A robot's turntable has an open middle, and an upward camera in it reads labels under the load. Please design the cover that closes this opening and carries the camera.

Datum: the turntable's axis and the flat steel seat that the cover lies on. The seat has a 360 mm opening, and a bearing ring of 384 bore stands round it. Four M4 threads lie on a 370 circle: in front of the axis, behind it and at each side.

The camera's stirrup hangs below from two M4 screws, 66 mm each side of the axis; with the camera it weighs well under a kilogram. The lens is 34 below the seat and sees 90 degrees. A clear pane, 112 across, lies over its view. An M12 sensor stands upright 150 behind the axis, held by a nut on each face.

The cover does not turn with the load. It must keep out dust and dropped screws. 500 a year.

Nothing heavy rests here, so a flat disc of 2 mm aluminium is enough. It is laser-cut with all its holes and powder-coated.

The diameter is 382 mm. That leaves 1 mm to the bearing ring all round and lets the disc lie 11 mm over the edge of the opening, where the four screws hold it.

The view decides the middle hole. At the disc's top face, 36 mm above the lens, a 90 degree field is 72 mm wide. A 100 mm hole clears it with room for a camera that sits a little off, and still leaves the 112 pane a 6 mm rim to be bonded to.

Two 4.5 mm holes carry the stirrup, and a 12.5 mm hole takes the sensor, whose nuts clamp the sheet and set its height.

The model, in CadQuery:

```python
"""Camera disc."""

import cadquery as cq

CLEAR = {3: 3.4, 4: 4.5, 5: 5.5, 6: 6.6, 8: 9, 10: 11, 12: 13.5}  # ISO 273 clearance holes

HOME_Y = 150  # the M12 sensor; +y is behind the axis
DISC_D, DISC_T, DISC_SCREWS = 382, 2, 370  # closes the ring's bore
HANGER_SCREWS = 132
PANE_HOLE = 100

result = (
    cq.Workplane("XY")
    .circle(DISC_D / 2)
    .polarArray(DISC_SCREWS / 2, 0, 360, 4)
    .circle(CLEAR[4] / 2)
    .polarArray(HANGER_SCREWS / 2, 0, 360, 2)
    .circle(CLEAR[4] / 2)
    .pushPoints([(0, HOME_Y)])
    .circle(12.5 / 2)
    .pushPoints([(0, 0)])
    .circle(PANE_HOLE / 2)
    .extrude(DISC_T)
)
```
